At each end of a conveyor rail, a narrow belt turns round a small wheel and runs back underneath. The machine's side is open there, so hands and cables can come close. A small guard should close the space below the returning belt.

- Datum: the rail's inner face and the top of the belt.
- The rail's lower edge is 55 mm down. The returning belt's underside is 22 mm down and must run free.
- Two M3 threads in the rail, 32 and 48 mm down, 11 mm from its end.
- The wheel's screw stands 7 mm out from the rail; the guard should cover as much.
- It may be brushed by hands, sleeves and circuit boards, and must not scratch them.
- 240 a year, for both ends of both rails.

Only a small block is needed, and it must be kind to boards, so acetal suits better than metal. It is laser-cut from 7 mm sheet, which is already as thick as the wheel's screw stands out. At 240 a year a mould would cost more than it saves on so plain a shape.

The piece is 22 mm long and 31 mm high. Its lower edge is level with the rail's, and its upper edge lies 24 mm down, 2 mm under the belt. With the screws 11 mm from the rail's end, the guard ends flush with the rail.

Corners of 3 mm radius keep it from catching a sleeve. Two 3.4 mm holes, one above the other, stop it from turning, and since they lie on its centre line the same piece fits every end.

In plain holes the steel heads of M3 cap screws would stand 3 mm proud of the acetal, just where hands and boards brush it. So each hole has a counterbore 6.5 mm wide and 3.5 mm deep in the face away from the rail, cut after the laser; this sinks the head by 0.5 mm and leaves 3.5 mm of acetal under it.

The model, in CadQuery:

```python
"""End guard."""

import cadquery as cq

CONVEYOR_H = 55
GUARD, GUARD_SCREWS_Z = (22, 7, 31), (-48, -32)
GUARD_SINK = 3.5  # the screws' heads, 3 high, lie below the face
CLEAR = {3: 3.4, 4: 4.5, 5: 5.5, 6: 6.6, 8: 9, 10: 11}
COUNTERBORE = {3: 6.5, 4: 8, 5: 9.5, 6: 11, 8: 14.5}

guard = (
    cq.Workplane("XZ", origin=(0, 0, GUARD[2] / 2 - CONVEYOR_H))
    .rect(GUARD[0], GUARD[2])
    .extrude(GUARD[1])
    .edges("|Y")
    .fillet(3)
    .faces("<Y")
    .workplane(origin=(0, 0, 0))
    .pushPoints([(0, z) for z in GUARD_SCREWS_Z])
    .cboreHole(CLEAR[3], COUNTERBORE[3], GUARD_SINK)
)

result = guard
```
